A link pushes the ram of a hand punch press down with 60 kN and pulls it up with 12 kN, and this part joins the two. The link's greased bronze bush, 25 mm in bore and 30 mm long, rocks on it through 14°. The ram is 56 mm across and slides in a bore of that size; its 25 mm cross hole lies 3 mm off the ram's axis and is split by a slot 30.4 mm wide. Nothing may touch the bore's wall. From the middle of the slot, 19 mm to one side, a 4.3 mm hole crosses the ram through the axis of the 25 mm hole and can take a 4 mm spring pin. Yearly need: 200.

A rocking bronze bush wants a hard, smooth journal, while the load bends the pin, which wants a tough core. Case-hardened 16MnCr5 gives both. It is turned, cross-drilled while soft, hardened to 60 HRC and ground to 24.98 mm, so that it slips into the ram.

The bending arm, from the middle of a cheek's grip to the middle of half the bush, is about 11.4 mm: 30,000 × 11.4 / 1,534 = 223 MPa.

Length is set by the bore. At 46 mm, with 0.5 mm chamfers, the end's corner stays about 0.5 mm from the wall. Each cheek still holds 7.3 mm of the pin, at 60,000 / (2 × 7.3 × 25) = 164 MPa.

A 4 mm hole, 19 mm from the middle, takes the spring pin. That pin can shift only 0.15 mm either way in the ram, so the ends never reach the wall.

The part in FreeCAD (millimetres):

```python
"""Ram pin."""

import FreeCAD as App
import Part
from FreeCAD import Vector

SLIP = 0.02  # play of a located fit, off the shaft
PIN_D = 25
RAM_PIN_L = 46
RETAINER_D = 4
RETAINER_Y = 19
X = Vector(1, 0, 0)


def drill(part, at, along, d, depth):
    return part.cut(Part.makeCylinder(d / 2, depth, at, along))


def end_edges(part):
    """The outer edges of the lowest and highest face."""
    box = part.BoundBox
    return [
        e
        for e in part.Edges
        if min(abs(e.CenterOfMass.z - box.ZMin), abs(e.CenterOfMass.z - box.ZMax)) < 0.01
    ]


def pin(d, length, lead=1):
    """A round bar about its middle, with both ends chamfered."""
    bar = Part.makeCylinder(d / 2, length, Vector(0, 0, -length / 2))
    return bar.makeChamfer(lead, end_edges(bar))


def ram_pin_blank():
    return pin(PIN_D - SLIP, RAM_PIN_L, 0.5)


piece = ram_pin_blank()
piece = drill(piece, Vector(-PIN_D / 2, 0, RETAINER_Y), X, RETAINER_D, PIN_D)

result = piece
Part.show(result)
```
